- First link of a needle robot; it houses elbow drive and controller. 1,000 a year.
- Datum: shoulder axis; depths from the needle's plane. The elbow axis is parallel, 45 mm out.
- The base ends at depth 39; the forearm starts at 56.5.
- Shoulder: two bearings, 27 mm outside, depth 42.2 to 50.2, then a washer needing 0.6 mm. Drive flange at 51.7: four M1.6 holes and two 2 mm dowels at radius 4.25.
- Elbow: 17 mm gear case seated at 43.6, three M1.6 holes at radius 6.5; 18 mm bearing from 52; ring magnet 20.4 × 1 mm ending at 56.
- Elbow motor: 16 mm across, axis 25 mm out, seated at 43.6, 6 mm pilot, three M1.6 holes at radius 5.25, sliding 0.3 mm each way; belt at 39.6 to 41.6.
- Two 2.5 mm stop pins, 12.5 mm from the elbow axis, 140° either side of outward.
- Controller board at depth 56.
- Places (x, y) are from the shoulder axis, x toward the elbow and y up as seen from the back with the elbow to the right.
- Covers: one over the controller, on four M1.6 screws at (-6.7, ±11.6) and (19, ±10.9); one over the belt, let 1 mm into the front, on two M1.6 screws at (20.6, 9.2) and (37, -8.2).
- Shoulder encoder: 7 × 12 mm board at depth 53.2, its sensor 13.3 mm out, beside a 23 mm ring magnet at depth 50.2 to 51.2.
- Cables: a 3.2 mm tube on the shoulder axis and a 3.2 mm bush at (26.5, 9.6).
- Load: 2.7 N m at the drive flange.

Bearing seats, a gear seat and thin webs must hold their places in one piece, so the arm is milled from 6061-T6 and anodised. It fills depths 39.5 to 56, which leaves 0.5 mm to base and forearm.

Its outline joins a 17 mm radius at the shoulder to 11 mm at the elbow. That leaves 3.5 mm of wall round the large bearings and 2 mm round the elbow's. The thinnest outer wall, 0.8 mm, lies round the ring magnet.

A 1.5 mm web takes the drive flange. At 2.7 N m each dowel carries 2.7 / 0.0085 = 318 N, so it presses on the web with 318 / (2 × 1.5) = 106 MPa, against a yield of about 276.

Another 1.5 mm web separates the belt's bay in front from gear and motor behind; slots in it let the motor slide. The motor's well is a full 16.8 mm circle round the motor's axis, which ends 33.4 mm from the shoulder axis. Cut off at 33.2 mm, where the controller's hollow ends, it would stop the motor after 0.2 mm toward the elbow, 0.1 mm short of its travel. The back is hollowed 2.8 mm deep for the controller's components. The shoulder's seat is cut from the front, the elbow's from the back.

CAD program (CadQuery, mm):

```python
"""Upper arm."""

from math import acos, atan2, copysign, cos, hypot, pi, radians, sin
import cadquery as cq

UPPER_LENGTH = 45
SHOULDER_R = 17
ELBOW_R = 11
JOINT_GAP = 0.5
BASE_BACK = 39
UPPER_FRONT = BASE_BACK + JOINT_GAP
UPPER_BACK = 56
SCREW_D = 1.6
SCREW_PITCH = 0.35
SCREW_CLEAR = 1.8
SCREW_SINK = 3.6
LEAD_IN = 0.3
BIG_BEARING = (20, 27, 4)  # bore, outside, width: 6704
BIG_BEARING_Z = 42.2
WAVE_GAP = 0.6
BIG_SEAT_D = BIG_BEARING[1] + 0.01
BULKHEAD_T = 1.5
CABLE_WAY_D = 3.6
REDUCER_D = 17
REDUCER_LENGTH = 9.2
DOWEL_D = 2
SHOULDER_REDUCER_Z, ELBOW_REDUCER_Z = 42.5, 43.6
WEB_FRONT = SHOULDER_REDUCER_Z + REDUCER_LENGTH
WEB_BACK = WEB_FRONT + BULKHEAD_T
COVER_END_X, COVER_END_R = 19, 15.8
COVER_SCREWS = [(-6.7, 11.6), (-6.7, -11.6), (19, 10.9), (19, -10.9)]
BELT_CENTRES = 20
BELT_Z = ELBOW_REDUCER_Z - 4
BELT_TAKE_UP = 0.3  # the motor slides so far each way in its slots
ELBOW_MOTOR_X = UPPER_LENGTH - BELT_CENTRES
ELBOW_MOTOR_D = 16
MOTOR_PILOT = 6
BELT_COVER_T, BELT_COVER_FRONT, BELT_COVER_SCREWS, ARM_CABLE_HOLE = 1, BELT_Z - 1.5, [(20.6, 9.2), (37, -8.2)], (26.5, 9.6)
ELBOW_BEARING, ELBOW_BEARING_Z = (12, 18, 4), 52  # 6701; its bore also centres the forearm's hub on the reducer's flange
SHOULDER_SENSOR_R = 13.3
ELBOW_STOP_R = 12.5
ELBOW_STOP_ANGLE = 140
STOP_PIN_D, STOP_PIN_LENGTH, STOP_PIN_TOP = 2.5, 6, UPPER_BACK + 1.8


def ring_of(radius, count, first=0, centre=(0, 0)):
    return [(centre[0] + radius * cos(radians(first + 360 * k / count)), centre[1] + radius * sin(radians(first + 360 * k / count))) for k in range(count)]


def moved(points, dx):
    return [(x + dx, y) for x, y in points]


OUTPUT_R = 4.25
CASE_SCREWS, OUTPUT_SCREWS, OUTPUT_DOWELS = ring_of(6.5, 3), ring_of(OUTPUT_R, 4, 45), ring_of(OUTPUT_R, 2, 90)
ELBOW_MOTOR_SCREWS = ring_of(5.25, 3)
STOP_PINS = [centre for s in (1, -1) for centre in ring_of(ELBOW_STOP_R, 1, s * ELBOW_STOP_ANGLE, (UPPER_LENGTH, 0))]


def rect(x0, x1, y0, y1, r=0):
    s = cq.Sketch().push([((x0 + x1) / 2, (y0 + y1) / 2)]).rect(x1 - x0, y1 - y0).reset()
    return s.vertices().fillet(r).reset() if r else s


def discs(d, *centres):
    return cq.Sketch().push(list(centres) or [(0, 0)]).circle(d / 2).reset()


def teardrop(a, ra, b, rb):
    """Two circles and their common tangents."""
    dx, dy = b[0] - a[0], b[1] - a[1]
    heading, spread = atan2(dy, dx), acos((ra - rb) / hypot(dx, dy))

    def on(centre, r, turn):
        return centre[0] + r * cos(heading + turn), centre[1] + r * sin(heading + turn)

    wire = (
        cq.Workplane()
        .moveTo(*on(a, ra, spread))
        .threePointArc(on(a, ra, pi), on(a, ra, -spread))
        .lineTo(*on(b, rb, -spread))
        .threePointArc(on(b, rb, 0), on(b, rb, spread))
        .close()
        .val()
    )
    return cq.Sketch().face(wire)


def slot(a, b, width):
    return teardrop(a, width / 2, b, width / 2)


def milled(sketch, radius):
    """A pocket with the round corners that a cutter leaves."""
    s = cq.Sketch()
    for face in sketch:
        for path in face.outerWire().offset2D(-radius):
            for edge in path.offset2D(radius):
                s.face(edge)
    return s


def pad(sketch, start, end):
    """Extrudes the sketch from start to end."""
    return cq.Workplane(origin=(0, 0, start)).placeSketch(sketch).extrude(end - start)


def bore(d, mouth, floor, at=(0, 0), lead_in=LEAD_IN):
    into = copysign(lead_in, floor - mouth)
    return (
        cq.Workplane("XZ", origin=(at[0], at[1], 0))
        .polyline([(0, mouth), (d / 2 + lead_in, mouth), (d / 2, mouth + into), (d / 2, floor), (0, floor)])
        .close()
        .revolve(360, (0, 0, 0), (0, 1, 0))
    )


def countersunk(centre, mouth, end, sink=SCREW_SINK):
    return bore(SCREW_CLEAR, mouth, end, centre, (sink - SCREW_CLEAR) / 2)


REDUCER_SEAT_D = REDUCER_D + 0.02


def arm_outline(inset=0):
    return teardrop((0, 0), SHOULDER_R - inset, (UPPER_LENGTH, 0), ELBOW_R - inset)


def cover_outline(inset):
    beyond = rect(COVER_END_X, 70, -30, 30).face(discs(2 * (COVER_END_R - inset), (COVER_END_X, 0)), mode="s")
    corners = cq.selectors.BoxSelector((COVER_END_X + 1, -30, -1), (COVER_END_X + 11, 30, 1))
    return arm_outline(inset).face(beyond, mode="s").clean().vertices(corners).fillet(6 - inset).reset()


def belt_bay(inset):
    shoulder = rect(-30, SHOULDER_R - 0.6 + inset, -30, 30)
    return arm_outline(inset).face(shoulder, mode="s").clean().vertices("<X").fillet(4.4 - inset).reset()


def screw_lugs(width):
    """Lugs that run from each cover screw out into the wall."""
    return [slot((x, y), (1.5 * x if x < 0 else x, 1.5 * y), width) for x, y in COVER_SCREWS]


ELBOW_BULKHEAD = ELBOW_REDUCER_Z - BULKHEAD_T
ELBOW_MAGNET, ELBOW_SEAT_D = (20.4, ELBOW_BEARING[1] + 0.1, 1), ELBOW_BEARING[1] - 0.01
MAGNET_SEAT_D = ELBOW_MAGNET[0] + 0.06
BEARING_END = BIG_BEARING_Z + 2 * BIG_BEARING[2]
COVER_TAP_DEPTH, SHOULDER_WINDOW_FLOOR = 3.6, WEB_FRONT - 0.4
BAY_LEDGE, BAY_WALL, WEB_ROOM_D, INPUT_HOLE_D, ARM_CABLE_D = 1.2, 2.2, 24.6, 8, 3.3
BELT_TAP_END = BELT_COVER_FRONT + 6.6
STOP_PIN_Z, STOP_PIN_SEAT_D = STOP_PIN_TOP - STOP_PIN_LENGTH, STOP_PIN_D - 0.02
STOP_PILOT_END, STOP_PILOT_D = STOP_PIN_Z - 0.6, STOP_PIN_D - 0.2


def belt_room(inset=BAY_WALL):
    """The bay less the lugs of its cover's screws."""
    (x0, y0), (x1, y1) = BELT_COVER_SCREWS
    room = (
        belt_bay(inset)
        .face(rect(x0 - 8, x0 + 1.9, y0 - 1.9, y0 + 8, 1.8), mode="s")
        .face(slot((x1, y1), (x1, y1 - 6), 3.8), mode="s")
        .clean()
    )
    return milled(room, 2.1)


def take_up_slots(centres, width, start):
    """Slots in which the elbow motor slides to tension the belt."""
    return (
        cq.Workplane(origin=(0, 0, start))
        .pushPoints(moved(centres, ELBOW_MOTOR_X))
        .slot2D(width + 2 * BELT_TAKE_UP, width)
    )


def board_room():
    room = cover_outline(1.6)
    for lug in screw_lugs(4):
        room.face(lug, mode="s")
    return milled(room.clean(), 1.6)


def cable_bay():
    """A way from the motor's well to the cables' hole."""
    way = slot((ELBOW_MOTOR_X + 1, 0), ARM_CABLE_HOLE, 5)
    return milled(cover_outline(1.6).face(way, mode="i").clean(), 1.6)


elbow = (UPPER_LENGTH, 0)
body = pad(arm_outline(), UPPER_FRONT, UPPER_BACK)

# Front: shoulder bearings and belt bay
body = (
    body.cut(bore(BIG_SEAT_D, UPPER_FRONT, BEARING_END + WAVE_GAP))
    .cut(pad(discs(WEB_ROOM_D), BEARING_END, WEB_FRONT))
    .cut(pad(belt_bay(BAY_LEDGE), UPPER_FRONT, UPPER_FRONT + BELT_COVER_T))
    .cut(pad(belt_room(), UPPER_FRONT, ELBOW_BULKHEAD))
    .cut(pad(discs(SCREW_D, *BELT_COVER_SCREWS), UPPER_FRONT, BELT_TAP_END + 2 * SCREW_PITCH))
)

# Back: board room, motor well, and the seats of the elbow's bearing and reducer
body = (
    body.cut(pad(board_room(), UPPER_BACK, WEB_BACK))
    # A full circle, so that the motor can slide both ways
    .cut(pad(discs(ELBOW_MOTOR_D + 0.8, (ELBOW_MOTOR_X, 0)), UPPER_BACK, ELBOW_REDUCER_Z))
    .cut(pad(cable_bay(), UPPER_BACK, ELBOW_REDUCER_Z))
    .cut(pad(discs(MAGNET_SEAT_D, elbow), UPPER_BACK, UPPER_BACK - ELBOW_MAGNET[2]))
    .cut(bore(ELBOW_SEAT_D, UPPER_BACK - ELBOW_MAGNET[2], ELBOW_BEARING_Z, elbow))
    .cut(pad(discs(REDUCER_SEAT_D, elbow), ELBOW_BEARING_Z, ELBOW_REDUCER_Z))
    .cut(pad(discs(CABLE_WAY_D), WEB_FRONT, WEB_BACK))
    .cut(pad(discs(DOWEL_D, *OUTPUT_DOWELS), WEB_FRONT, WEB_BACK))
    # For the sensor and its capacitor, under the board at that place
    .cut(pad(rect(SHOULDER_SENSOR_R - 2, SHOULDER_SENSOR_R + 2, -4, 4, 1.6), WEB_BACK, SHOULDER_WINDOW_FLOOR))
    .cut(pad(discs(INPUT_HOLE_D, elbow), ELBOW_BULKHEAD, ELBOW_REDUCER_Z))
    .cut(take_up_slots([(0, 0)], MOTOR_PILOT, ELBOW_BULKHEAD).extrude(BULKHEAD_T))
    .cut(pad(discs(ARM_CABLE_D, ARM_CABLE_HOLE), ELBOW_BULKHEAD, ELBOW_REDUCER_Z))
)
for centre in OUTPUT_SCREWS:
    body = body.cut(countersunk(centre, WEB_BACK, WEB_FRONT))
for centre in moved(CASE_SCREWS, UPPER_LENGTH):
    body = body.cut(countersunk(centre, ELBOW_BULKHEAD, ELBOW_REDUCER_Z))
body = (
    body.cut(take_up_slots(ELBOW_MOTOR_SCREWS, SCREW_CLEAR, ELBOW_BULKHEAD).extrude(BULKHEAD_T))
    .cut(take_up_slots(ELBOW_MOTOR_SCREWS, SCREW_SINK, ELBOW_BULKHEAD).extrude(1, taper=45))
    .cut(pad(discs(SCREW_D, *COVER_SCREWS), UPPER_BACK, UPPER_BACK - COVER_TAP_DEPTH - 2 * SCREW_PITCH))
)

# Seats of the elbow's stop pins
for centre in STOP_PINS:
    body = body.cut(bore(STOP_PIN_SEAT_D, UPPER_BACK, STOP_PIN_Z, centre))
body = body.cut(pad(discs(STOP_PILOT_D, *STOP_PINS), STOP_PIN_Z, STOP_PILOT_END))

result = body
```
